Two landing-leg sockets sit behind a 3 mm plywood frame in the drone's belly. The legs splay outwards, and a touchdown puts 250 N upwards on each foot, 175 mm outboard of its socket's middle. That is 44 N m on each socket, in opposite senses, and the plywood can't take it. Design the piece between frame and sockets that does.

Datum: the fuselage's centreline and seam, looking aft. Each socket has four M3 bolts, at x = ±24.7, z = -51.4; ±46.7, -34.1; ±64.0, -56.2; and ±41.9, -73.4. They pass through frame and tie into the sockets.

Motor and tail leads come through the frame in a 26 x 28 mm opening, with 8 mm corners, centred at z = -54. Keep it clear. The body's skin is 89 mm from the centreline at z = -56. We build 80 aircraft a year.

The two moments are equal and opposite, so a flat plate that joins all eight bolts lets them cancel inside it. When both feet land together, the plywood is then left with thrust only. When one lands first, its 250 N, 219 mm from the centreline, turn the whole tie with 55 N m. All eight bolts share that, and with the thrust the worst presses on the plywood with about 220 N, or 24 MPa, which it bears.

Each socket's 44 N m over four bolts, 19.8 mm from their middle, is about 550 N a bolt. An M3 bolt in 3 mm plate then presses with about 61 MPa. It would crush plywood; 6061-T6 hardly notices it. A flat outline with holes is laser work, and tumbling breaks the edges.

The outline runs 7 mm outside the outer bolts, which makes it about 142 x 53 mm. The leads' window leaves a strip of 12 to 13 mm above and below. These carry the moment as a pull and a push, 41 mm apart: 44,000 / 41 = 1,070 N, or 29 MPa in the narrower one. The plate could be thinner there, but the bolt holes and out-of-plane stiffness make 3 mm a sensible gauge.

The part in CadQuery (millimetres):

```python
"""Leg tie. Lies between the bay's rear frame and the main legs' sockets. When both feet land together, their moments cancel in it, and the plywood takes only their thrust.
It is drawn lying flat: its y is the height from the seam (the brief's z), and its thickness runs aft from z = 0 to -3."""

import math
import cadquery as cq

PLATE = 3
LEG_SOCKET = (36, 18, 40)
LEG_BOLTS = (28, 28)
MAIN_LEG_TOP = (32, -38)
MAIN_LEG_SPLAY = 38

MAIN_LEG = cq.Location((MAIN_LEG_TOP[0], 0, MAIN_LEG_TOP[1]), (0, 1, 0), -MAIN_LEG_SPLAY)
LEG_BOLT_AT = [(sx * LEG_BOLTS[0] / 2, -LEG_SOCKET[2] / 2 + sz * LEG_BOLTS[1] / 2) for sx in (1, -1) for sz in (1, -1)]


def leg_bolts(leg):
    """The leg's bolts and their mirror images on the right half of the aircraft."""
    points = [(leg * cq.Location((x, 0, z))).toTuple()[0] for x, z in LEG_BOLT_AT]
    return [(side * x, z) for x, _, z in points for side in (1, -1)]


LEG_WINDOW = (0, -54, 26, 28, 8)  # for the pusher's and the tail's leads

bolts = leg_bolts(MAIN_LEG)
outer = sorted(bolts, key=lambda p: abs(p[0]))[2:]

window = (
    cq.Workplane("XY")
    .center(*LEG_WINDOW[:2])
    .rect(*LEG_WINDOW[2:4])
    .extrude(-PLATE)
    .edges("|Z")
    .fillet(LEG_WINDOW[4])
)
bolt_holes = cq.Workplane("XY").pushPoints(bolts).circle(1.6).extrude(-PLATE)

tie = (
    cq.Workplane("XY")
    .polyline(sorted(outer, key=lambda p: math.atan2(p[1] - LEG_WINDOW[1], p[0])))
    .close()
    .offset2D(7)
    .extrude(-PLATE)
    .cut(window)
    .cut(bolt_holes)
)

result = tie
```
